Background: a 482 g camera drone stands on two landing supports, one each side. We need 200,000 a year.

Coordinates in mm: x from the craft's middle plane, y from the middle of the support, z from the floor.

1. The belly's mounting faces are at z = 100.5. Each has a socket 9.3 (x) by 10.3 (y) and 8 deep, centred at x = 46, y = ±42.
2. Beside each socket is a boss with a pilot for a 2 mm thread-forming screw, at x = 38.5, y = ±42.
3. Keep outboard of x = 35 at the belly, and of x = 45 below z = 80, where a camera and its lead hang.
4. The craft must stand on a 15 degree slope, with its centre of mass about 115 up.
5. A bad landing puts 14.2 N up and 7.1 N sideways on one foot. It should flex, not crack.

On a 15 degree slope the centre of mass shifts 115 x tan 15° = 31 mm. The legs spread from the belly to feet whose outer edges are at x = 64 and y = ±56, which leaves at least 25 mm in hand.

I mould both legs and a rail between them as one piece in polypropylene, which bends before it cracks. Everything is a channel with 1 mm walls, open toward the craft's middle and crossed by thin ribs, so it comes off a plain core, with small slides for the two screw holes. Where the rail meets each leg, its hollow runs on to the leg's own 1 mm wall, at about y = 47.5. A rail that is solid from y = 45.5 to the leg's hollow at about 48.5 would make a lump 3 mm thick there, which would sink and slow the moulding.

The landing load gives about 7.1 x 98 + 14.2 x 13.5 = 890 N mm at the leg's root. That channel, 11.5 deep and 14 wide, has a modulus of about 62 mm³, so the stress is 14 MPa.

A hollow tenon, 9 x 10 x 7 mm, locates each leg, and a 2 mm tab takes the screw. That joint still needs a landing test, and the smooth feet a test of their grip on the slope.

The model, in build123d:

```python
"""Skid."""

import math
from functools import cache
from itertools import pairwise
from build123d import *

DRAFT = 1.0
SCREW_HOLE = 2.3
LEG = [(100.5, 41.5, 53, 42, 7), (75, 48.5, 60, 45.5, 5.6), (42, 55, 65.5, 49.5, 4.8), (20, 56.8, 66.8, 51.2, 4.5), (4, 56, 65.4, 52, 4.4), (0, 56.6, 64.4, 52, 4)]
RAIL = [(51, 57, 7.5), (31, 50, 10.5)]  # y, inside, mid height
RAIL_HIGH, RAIL_DEEP, SKID_WALL = 8.6, 6.5, 1.0
SKID_SCREW_AT, SKID_TAB, TENON = 38.5, 2, (9, 10, 7)


def lean(height, angle=DRAFT):
    return abs(height) * math.tan(math.radians(angle))


def pad(sketch, start, end, draft=DRAFT, mode=Mode.ADD, at=None):
    """Extrudes a sketch from one height to another; it narrows on the way by the draft."""
    solids = []
    for face in sketch.faces():
        face = face if face.normal_at().Z > 0 else -face
        if end < start:
            face = -face.mirror(Plane.XZ) if face.mirror(Plane.XZ).normal_at().Z < 0 else face.mirror(Plane.XZ)
        rising = Solid.extrude_taper(face, (0, 0, abs(end - start)), draft) if draft else Solid.extrude(face, (0, 0, abs(end - start)))
        solids.append(Pos(0, 0, start) * Rot(180 * (end < start), 0, 0) * rising)
    add([place * solid for place in at or [Location()] for solid in solids], mode=mode)


def hole(places, mouth, end, d, lead=0.0, mode=Mode.SUBTRACT, draft=0.0):
    """Round holes, with a lead-in chamfer at the mouth; deep ones narrow toward their end by the draft."""
    way = math.copysign(1, end - mouth)
    chamfer = [(d / 2, mouth + way * lead)] if lead else []
    drill = Solid.revolve(Plane.XZ * profile((0, mouth), (d / 2 + lead, mouth), *chamfer, (d / 2 - lean(end - mouth, draft), end), (0, end)), 360, Axis.Z)
    add([Pos(x, y) * drill for x, y in places], mode=mode)


def profile(*outline):
    """A face bounded by straight lines between corners; a list of three corners is an arc, a longer one a spline."""
    runs = [[Vector(*p) for p in (item if isinstance(item, list) else [item])] for item in outline]
    edges = []
    for run, following in zip(runs, runs[1:] + runs[:1]):
        if len(run) > 1:
            edges.append(Edge.make_three_point_arc(*run) if len(run) == 3 else Edge.make_spline(run))
        if (run[-1] - following[0]).length > 1e-6:
            edges.append(Edge.make_line(run[-1], following[0]))
    face = Face(Wire(edges))
    return face if face.normal_at().Z > 0 else -face


def oblong(x0, x1, y0, y1, radius=0.0):
    with BuildSketch(mode=Mode.PRIVATE) as sketch:
        with Locations(((x0 + x1) / 2, (y0 + y1) / 2)):
            RectangleRounded(abs(x1 - x0), abs(y1 - y0), radius) if radius else Rectangle(abs(x1 - x0), abs(y1 - y0))
    return sketch.sketch


def even(rows, count):
    """Rows at even steps, on curves that pass through the given ones and never overshoot them."""
    steps = [math.dist(a, b) for a, b in pairwise(rows)]
    rates = [[(v - u) / h for u, v in zip(a, b)] for (a, b), h in zip(pairwise(rows), steps)]
    slopes = [rates[0], *([2 * p * q / (p + q) if p * q > 0 else 0 for p, q in zip(a, b)] for a, b in pairwise(rates)), rates[-1]]
    out = []
    for i in range(count):
        s, k = i * sum(steps) / (count - 1), 0
        while k < len(steps) - 1 and s > steps[k]:
            s, k = s - steps[k], k + 1
        t, h = s / steps[k], steps[k]
        out.append([(1 + 2 * t) * (1 - t) ** 2 * a + t * (1 - t) ** 2 * h * p + t * t * (3 - 2 * t) * b + t * t * (t - 1) * h * q
                    for a, b, p, q in zip(rows[k], rows[k + 1], slopes[k], slopes[k + 1])])
    return out


def with_mirror_image(half, plane=Plane.YZ):
    """Closes a body that is built on one side of a plane with its mirror image."""
    skin = [face for face in half.faces() if face.geom_type != GeomType.PLANE or abs(face.normal_at().dot(plane.z_dir)) < 0.999 or abs(face.center().dot(plane.z_dir)) > 1e-3]
    return Solid(Shell(skin + Compound(skin).mirror(plane).faces()))


LEG_ROWS = even(LEG, 10)
RAIL_ROWS = [(-y, x, z) for y, x, z in RAIL] + RAIL[::-1]


def channel(back, front, half, radius):
    """A bar's section, square at the back and rounded at the front, as edges in (x, across)."""
    narrow, cut = half - lean(front - back, 1.5), radius * (1 - math.sqrt(0.5))
    return profile((back, -half), [(front - radius, -narrow), (front - cut, cut - narrow), (front, radius - narrow)],
                   [(front, narrow - radius), (front - cut, narrow - cut), (front - radius, narrow)], (back, half)).outer_wire()


def leg(wall=0.0):
    return Solid.make_loft([Pos(0, y, z) * channel(inside - wall, outside - wall * 1.05, half - wall, 2.6 - wall) for z, inside, outside, y, half in LEG_ROWS])


def rail(wall=0.0):
    return Solid.make_loft([Pos(0, y, z) * Rot(90, 0, 0) * channel(inside - wall, inside + RAIL_DEEP - wall, RAIL_HIGH / 2 - wall, 2 - wall) for y, inside, z in RAIL_ROWS], ruled=True)


def web(inside, outside, thick):
    """A rib's section across a channel: it thins toward the open side."""
    return profile((inside, -thick / 2), (outside, -thick / 2 - lean(outside - inside, 0.6)), (outside, thick / 2 + lean(outside - inside, 0.6)), (inside, thick / 2))


@cache
def make_skid():
    top, inside, _, y, _ = LEG[0]
    along_x = Plane.YZ.location
    with BuildPart() as leg_room:
        add(leg(SKID_WALL))
        ribs = [(row, 0.9) for row in LEG_ROWS[2:-2]] + [(LEG[0], 2 * SKID_TAB), (LEG[-1], 3)]
        add([Solid.extrude(Plane.XZ * Pos(0, z) * web(back - 3, front + 2, thick), (0, 70, 0)) for (z, back, front, _, _), thick in ribs], mode=Mode.SUBTRACT)
    with BuildPart() as rail_room:
        add(rail(SKID_WALL))
        ribs = [(side * place, thick) for place, thick in ((7, 0.9), (21, 0.9), (34, 0.9), (40, 0.9)) for side in (-1, 1)]  # beyond them the leg's own wall closes the hollow
        add([Solid.extrude(Pos(0, place) * web(RAIL[1][1] - 2, RAIL[0][1] + 9, thick), (0, 0, 20)) for place, thick in ribs], mode=Mode.SUBTRACT)
    with BuildPart() as post_of_leg:
        add(leg())
        split(bisect_by=Plane((inside, 0, top), z_dir=(-lean(1, 0.6), 0, -1)))
        split(bisect_by=Plane((LEG[-1][1], 0, 0), z_dir=(-lean(1, 0.6), 0, 1)))
        with BuildPart():
            pad(oblong(y - TENON[1] / 2, y + TENON[1] / 2, top - 1, top + TENON[2], 0.6), inside, inside + TENON[0], at=[along_x])  # tenon
            pad(oblong(y - TENON[1] / 2 + 1.5, y + TENON[1] / 2 - 1.5, top + 0.3, top + TENON[2] - 1.2), inside, inside + TENON[0] - 1.5, mode=Mode.SUBTRACT, at=[along_x])
            pad(oblong(y - 5.5, y + 5.5, top - SKID_TAB, top), inside + 0.5, SKID_SCREW_AT - 3.2, 0.6, at=[along_x])  # screw tab
            hole([(SKID_SCREW_AT, y)], top + 0.1, top - SKID_TAB - 0.3, SCREW_HOLE)
    with BuildPart() as skid:
        add(rail())
        add(rail_room.part, mode=Mode.SUBTRACT)
        split(bisect_by=Plane.XZ, keep=Keep.BOTTOM)
        add(post_of_leg.part)
        add(leg_room.part, mode=Mode.SUBTRACT)
        add(with_mirror_image(skid.part, Plane.XZ), mode=Mode.REPLACE)
    return skid.part


result = make_skid()
```
